We need a holder for a small aerial under the frame of a four-rotor test aircraft, two a year. It hangs from two M5 bolts that already come down through a cross tube, their nuts going on below your part. Take the forward bolt, at the seating face, as datum. The second bolt is 27 mm behind it. The aerial's M4 screw runs across the craft, 62.5 mm behind the datum and 80 mm below it, and the aerial sits on a face 26 mm inboard of the bolts.

A propeller tip sweeps past just outboard. Anything more than 60 mm below the seat must therefore stay at least 15 mm inboard of the bolt line. The aerial weighs under 50 g. Expect rotor vibration near 93 Hz and dry weather.

The aerial sits low, inboard and well behind its bolts, so I want a flat foot, clamped by the nuts, and a blade hanging from its edge. One bend does that. I cut the blank by laser from 3 mm 5052-H32, which takes an inside bend radius of one thickness without cracking.

The foot is 46 mm wide and reaches 10 mm past the bolts' centres. The blade's inboard face is 26 mm from the bolts and its outboard face 23 mm, which keeps 8 mm more than the propeller limit asks. It leans back at 30 degrees, which brings its lower end under the aerial's screw without a wide plate. It ends 95 mm down, so the 4.5 mm hole has nearly 13 mm of metal below it. The lower corners are rounded to 5 mm for hands and leads. A four-sided window takes out some weight. Whether the blade rings at 93 Hz has to be tried with the aerial on.

CAD program (OpenSCAD, mm):

```openscad
/*
Aerial bracket. The foot lies under z = 0 and reaches to -x, which is outboard; the blade hangs at x = 0 and leans to +y, which is aft.
The brief's datum, the forward bolt at the seating face, is at (-26, 9.5, 0).
*/

$fn = 96;
eps = 0.01;

PLATE = 3;
// ISO 273 medium clearance holes
CLEAR_M4 = 4.5;
CLEAR_M5 = 5.5;
JOINT_CROSS_BOLTS = [23, 50, 77];  // places along the cross tube; the bracket hangs from the last two
AERIAL_FOOT = 10;
AERIAL_IN = 26;
AERIAL_DROP = 95;
AERIAL_W = 46;
AERIAL_LEAN = 30;
AERIAL_R = 5;
AERIAL_T = PLATE;
AERIAL_WINDOW = [[36, -36], [46, -50], [64, -50], [50, -26]];
AERIAL_HOLE = [72, -80];
SIDES = [-1, 1];

function arc(c, r, from, to, n = 24) =
    [for (i = [0 : n]) let (a = from + (to - from) * i / n) c + r * [cos(a), sin(a)]];

// An L with its outer corner at the origin, legs along +x and +y, and an inside radius of one thickness.
// The leg along +y stops at the end of the bend.
module bent_section(flat, t) {
    polygon(concat(
        [[flat, 0], [flat, t]],
        arc([2 * t, 2 * t], t, 270, 180),
        arc([2 * t, 2 * t], 2 * t, 180, 270)
    ));
}

AERIAL_BOLTS = [for (s = SIDES) AERIAL_W / 2 + s * (JOINT_CROSS_BOLTS[2] - JOINT_CROSS_BOLTS[1]) / 2];
AERIAL_SHIFT = (AERIAL_DROP - 2 * AERIAL_T) * tan(AERIAL_LEAN);

module foot() {
    mirror([1, 0, 0])
        rotate([-90, 0, 0])
            linear_extrude(AERIAL_W)
                bent_section(AERIAL_IN + AERIAL_FOOT, AERIAL_T);
}

// The blade seen from +x, with its two lower corners rounded.
module blade_profile() {
    low = -AERIAL_DROP + AERIAL_R;
    difference() {
        hull() {
            polygon([[0, -2 * AERIAL_T], [AERIAL_SHIFT + AERIAL_W / 2, low], [AERIAL_W, -2 * AERIAL_T]]);
            translate([AERIAL_SHIFT + AERIAL_R * tan(45 - AERIAL_LEAN / 2), low])
                circle(AERIAL_R);
            translate([AERIAL_SHIFT + AERIAL_W - AERIAL_R * tan(45 + AERIAL_LEAN / 2), low])
                circle(AERIAL_R);
        }
        polygon(AERIAL_WINDOW);
        translate(AERIAL_HOLE)
            circle(d = CLEAR_M4);
    }
}

module bracket() {
    difference() {
        union() {
            foot();
            translate([-AERIAL_T, 0, 0])
                rotate([90, 0, 90])
                    linear_extrude(AERIAL_T)
                        blade_profile();
        }
        for (y = AERIAL_BOLTS)
            translate([-AERIAL_IN, y, -AERIAL_T - eps])
                cylinder(d = CLEAR_M5, h = AERIAL_T + 2 * eps);
    }
}

bracket();
```
